A draw latch needs a link that pulls a catch on the door towards its lever with up to 145 N and can be swung off by a finger when slack. Its ends turn in 3.3 mm eyes in two lever flanges, 14 mm apart inside and 16 outside; the catch, a tongue 12 mm wide, holds it 29.8 mm ahead of the eyes. On its way it passes over the lever's rivet, 10 mm ahead of the eyes and 18.4 mm long over its heads, and between the flanges its ends must miss screw heads 5.6 mm across on the centre line. Three go into each of 1,000 cabinets a year, which stand in cold and damp.

A bent wire serves as link, pivot and hook bar in one piece. Stainless wire stands the damp.

Each eye pulls 72.5 N at 7.5 mm from the centre line, while half the catch's load acts at 3 mm. The crossbar therefore bends with 72.5 × 4.5 = 326 N mm, which gives 151 N/mm² in 2.8 mm wire. In 2.5 mm wire it would be 213, above the yield of about 205.

On the wire's centre line the loop is 23 mm wide at the eyes and narrows to 19 at the crossbar. That leaves about 0.2 mm beside each rivet head and 2 mm beside the tongue. The ends stop 10 mm apart, which holds them 2 mm inside the flanges and 2.2 mm clear of the screw heads.

All bends have a 3 mm radius on the centre line. One side is left splayed, and is closed once the ends are in their eyes.

The part in CadQuery (millimetres):

```python
"""Latch loop. Its ends lie on y, closed into the lever's flanges."""

import cadquery as cq
from math import cos, hypot, radians, sin

SEAT_T = 8  # the door's thickness where its gasket sits
SEAL_GAP = 4.4  # between the cabinet's front rim and the door, filled by the gasket
DOOR_Y = -SEAL_GAP - SEAT_T  # the door's outer face, from the cabinet's front rim
RIVET_Y = 5
RIVET_H = 7
LEVER_TILT = 18
CRANK = 10
WIRE_D = 2.8
LOOP_R, LOOP_REAR, LOOP_FRONT, LOOP_GAP = 3, 23, 19, 10  # on the wire's centre line
KEEPER_T = 1.5
HOOK_OUT = 3
PIVOT_Y, PIVOT_OUT = RIVET_Y + CRANK * cos(radians(LEVER_TILT)), RIVET_H - CRANK * sin(radians(LEVER_TILT))
BAR_Y = DOOR_Y - KEEPER_T - WIRE_D / 2
LOOP_L = hypot(PIVOT_Y - BAR_Y, PIVOT_OUT - HOOK_OUT)


def loop_corners():
    half = [(0, LOOP_GAP / 2), (0, LOOP_REAR / 2), (-LOOP_L, LOOP_FRONT / 2)]
    return half + [(x, -y) for x, y in reversed(half)]


corners = loop_corners()

path = cq.Wire.makePolygon([cq.Vector(x, y, 0) for x, y in corners]).fillet(LOOP_R)

wire = cq.Workplane("ZX", origin=(0, LOOP_GAP / 2, 0)).circle(WIRE_D / 2).sweep(path)

result = wire
```
